At the tip of a bar clamp's screw, this plate passes the thrust to the work and tilts to suit it. z runs from the centre of the screw's ball end toward the handle.

- Ball: 10 mm, on a 7 mm stem that widens into a cone from z = 4.5.
- Tilt: at least 10° of work angle and 4.3° of clamp flex, all round; it also turns freely.
- Soft cap, snapped over the rim: 29.2 mm bore, with a bead of 28 mm bore that starts to close in 4 mm above its floor. The floor lies at z = −11.5.
- Screw boss: when the screw is drawn back, its flat front meets the plate at z = 1. Its mouth is 16.5 mm wide and narrows at 45°.
- Thrust: 3 kN, at most 4.6 kN. Drawing back, the plate must follow the ball.
- The ball is in place before the plate is fitted.
- 10,000 a year, lightly greased.

The plate has to go over a finished ball and then stay there, so it needs a lip that can be closed on assembly. Cold-heading steel C10C is soft enough to crimp, and the header forms the open socket without an undercut. It is zinc plated before crimping.

The socket is 10.2 mm across, and 6.4 mm of steel lies between its floor and the disc's face to take the thrust. The lip is 1.4 mm thick and ends 30° past the ball's middle, where its mouth is 8.8 mm wide and can't pass the 10 mm ball. The stem touches the lip at acos(3.5/5.1) − 30° = 16.7°, above the 14.3° needed.

The rim is a disc 29 mm across and 4 mm thick, which fits the cap and backs its face. Behind it an 18 mm hub ends flat at z = 1. It meets the boss outside the 16.5 mm mouth, so the boss never strikes the crimped lip. The lip still takes the ball's pull there, which can near the full 4.6 kN if the screw is turned back hard. No sum here shows that the crimp holds this, so pull the first crimped plates to 4.6 kN before the batch is run.

The part in CadQuery (millimetres):

```python
"""Swivel plate. As crimped behind the ball; with open_lip, the lip still stands straight, up to that z."""

from math import asin, cos, degrees, radians, sin, sqrt
import cadquery as cq

DISC_D, DISC_T, DISC_FACE = 29, 4, -11.5
HUB_D, HUB_END, SOCKET_D, LIP_T, LIP_ANGLE = 18, 1, 10.2, 1.4, 30
open_lip = 0

inner, outer = SOCKET_D / 2, SOCKET_D / 2 + LIP_T
root = (sqrt(outer ** 2 - HUB_END ** 2), HUB_END)


def polar(radius, angle):
    return (radius * cos(radians(angle)), radius * sin(radians(angle)))


profile = (
    cq.Workplane("XZ")
    .moveTo(0, -inner)
    .lineTo(0, DISC_FACE)
    .lineTo(DISC_D / 2, DISC_FACE)
    .lineTo(DISC_D / 2, DISC_FACE + DISC_T)
    .lineTo(HUB_D / 2, DISC_FACE + DISC_T)
    .lineTo(HUB_D / 2, HUB_END)
    .lineTo(*root)
)
if open_lip:
    profile = profile.lineTo(root[0], open_lip).lineTo(inner, open_lip).lineTo(inner, 0)
else:
    root_angle = degrees(asin(HUB_END / outer))
    profile = (
        profile
        .threePointArc(polar(outer, (root_angle + LIP_ANGLE) / 2), polar(outer, LIP_ANGLE))
        .lineTo(*polar(inner, LIP_ANGLE))
    )

plate = (
    profile
    .threePointArc(polar(inner, -45), (0, -inner))
    .close()
    .revolve(360, (0, 0, 0), (0, 1, 0))
)

# rims of the disc and the hub
rim_min = (outer + HUB_D / 2) / 2
result = plate.edges("%CIRCLE").filter(lambda e: e.radius() > rim_min).fillet(0.3)
```
